Rain, dust and prying hands meet this part first: it is the front door of an outdoor equipment cabinet and also lets in 130 m³/h of cooling air; 1,000 a year. From the middle of the frame's front face and its underside, the 760 × 685 mm frame has a seal round a 684 × 620 mm opening centred at z = 342.5, which is rightly pressed when the door's inner face stands 18.5 mm in front of the frame. Two hinge pins at x = 372.5, 12.8 mm in front of the frame, have 75 mm high leaves centred at z = 120 and 560 whose arms come from the frame; the keyhole is at x = −264, z = 342.5, with an M3 pivot for its cover 26 mm higher. A filter mat covers x = −166 to 266, z = 49 to 293 inside, and the roof's front edge hangs 31 mm out at z = 698.

The door is a folded tray of 1.5 mm DC01 steel. Its inner face at 18.5 mm puts the outer face at 20 mm, 11 mm behind the roof's edge, so drips fall clear. Flanges and 9 mm inward lips stiffen it, and it ends 3 mm in front of the frame. At 760 × 679 mm it covers the frame but for 1 mm below and 5 mm above.

Air enters 160 louvres in front of the mat, open downward to shed rain. Each passes about 88 mm², together 140 cm², so 130 m³/h flows at 2.6 m/s. The lowest edge is at z = 49, level with the mat's foot, so water can run out.

A turret punch with one louvre tool makes them all. The lips are bent before the flanges; the upper and lower ones stop at x = ±348 to let the brake's punch in.

Notches 79 mm high let the hinge arms through. The key slot is 33 × 10 mm and the pivot hole 3.2 mm.

The model, in CadQuery:

```python
"""Door."""

import cadquery as cq

T = 1.5  # every inside bend radius is one thickness
BEND = 2 * T
RELIEF = 0.5  # where two bends meet
GAP = 0.1  # at weld seams
WIDTH = 760
HEIGHT = 685
HALF, MID = WIDTH / 2, HEIGHT / 2
DOOR_Z0, DOOR_Z1, DOOR_FACE, DOOR_BACK, DOOR_LIP = 1, 680, -20, -3, 9
LIP_END = 348  # the upper and lower lips stop short of the mitres, to let the brake's punch in
SKIN = DOOR_FACE + T  # the door's inner face
LOUVRE_L, LOUVRE_W, LOUVRE_H = 27, 10, 6
LOUVRE_X, LOUVRE_Z, LOUVRE_PITCH, LOUVRES = 50, 159, (40, 14), (10, 16)
HINGE_Z = (120, 560)
HINGE_H = 75
HINGE_NOTCH = HINGE_H + 4
NOTCH_DEEP = 4.5
KEY_X, KEY_W, KEY_H, PIVOT_HOLE = -264, 33, 10, 3.2
FLAP_PIVOT = 26


def block(x0, x1, y0, y1, z0, z1):
    """Box between two x, two y and two z values."""
    return cq.Workplane(origin=(x0, y0, z0)).box(x1 - x0, y1 - y0, z1 - z0, centered=False)


def door_tray():
    """The folded door without its louvres."""
    z0, z1, lip, relief = DOOR_Z0, DOOR_Z1, DOOR_LIP, BEND + RELIEF
    end = HALF - relief

    # front with the upper and lower flanges and lips
    tray = (
        block(-end, end, DOOR_FACE, DOOR_BACK, z0, z1)
        .edges("|X").fillet(BEND)
        .faces("|X").shell(-T)
        .cut(block(-HALF, HALF, DOOR_BACK - T, DOOR_BACK, z0 + lip, z1 - lip))
    )
    for x in (-HALF, LIP_END):
        tray = tray.cut(block(x, x + HALF - LIP_END, DOOR_BACK - BEND, 0, 0, HEIGHT))

    # front with the side flanges and lips
    sides = (
        block(-HALF, HALF, DOOR_FACE, DOOR_BACK, z0 + relief, z1 - relief)
        .edges("|Z").fillet(BEND)
        .faces("|Z").shell(-T)
        .cut(block(lip - HALF, HALF - lip, DOOR_BACK - T, DOOR_BACK, z0, z1))
    )
    tray = tray.union(sides)

    # mitres of the side lips
    for z, way in ((z0, 1), (z1, -1)):
        mitre = (
            cq.Workplane("XZ", origin=(0, DOOR_BACK, 0))
            .polyline([
                (BEND - HALF, z + way * relief),
                (lip - HALF, z + way * relief),
                (lip - HALF, z + way * (lip + RELIEF)),
            ])
            .close()
            .extrude(T)
        )
        tray = tray.cut(mitre).cut(mitre.mirror("YZ"))

    # the flanges close the corners
    y0, y1 = DOOR_FACE + BEND, DOOR_BACK - BEND
    for x in (-HALF, HALF - T):
        tray = tray.union(block(x, x + T, y0, y1, z0 + T + GAP, z1 - T - GAP))
    for z in (z0, z1 - T):
        tray = tray.union(block(T + GAP - HALF, HALF - T - GAP, y0, y1, z, z + T))

    # room for the hinges
    notches = (
        cq.Workplane("XZ", origin=(0, DOOR_BACK, 0))
        .pushPoints([(HALF, z) for z in HINGE_Z])
        .rect(2 * lip + 2, HINGE_NOTCH)
        .extrude(NOTCH_DEEP)
    )
    keyhole = (
        cq.Workplane("XZ", origin=(KEY_X, SKIN, MID))
        .slot2D(KEY_W, KEY_H)
        .moveTo(0, FLAP_PIVOT)
        .circle(PIVOT_HOLE / 2)
        .extrude(T)
    )
    return tray.cut(notches).cut(keyhole)


l, w, h = LOUVRE_L / 2, LOUVRE_W / 2, LOUVRE_H
hood = (
    cq.Workplane("YZ", origin=(-l, 0, 0))
    .polyline([(-w, -T), (w, -T), (w, 0), (-w, h)])
    .close()
    .extrude(2 * l)
    .intersect(
        cq.Workplane("XZ", origin=(0, w, 0))
        .polyline([(-l, -T), (l, -T), (l, 0), (l - h, h), (h - l, h), (-l, 0)])
        .close()
        .extrude(2 * w)
    )
)


def louvres(depth):
    """All hoods, set back from the door's face by a depth."""
    return (
        cq.Workplane("XZ", origin=(LOUVRE_X, DOOR_FACE + depth, LOUVRE_Z))
        .rarray(*LOUVRE_PITCH, *LOUVRES)
        .eachpoint(lambda loc: hood.val().moved(loc), useLocalCoordinates=True)
    )


result = door_tray().union(louvres(0)).cut(louvres(T))
```
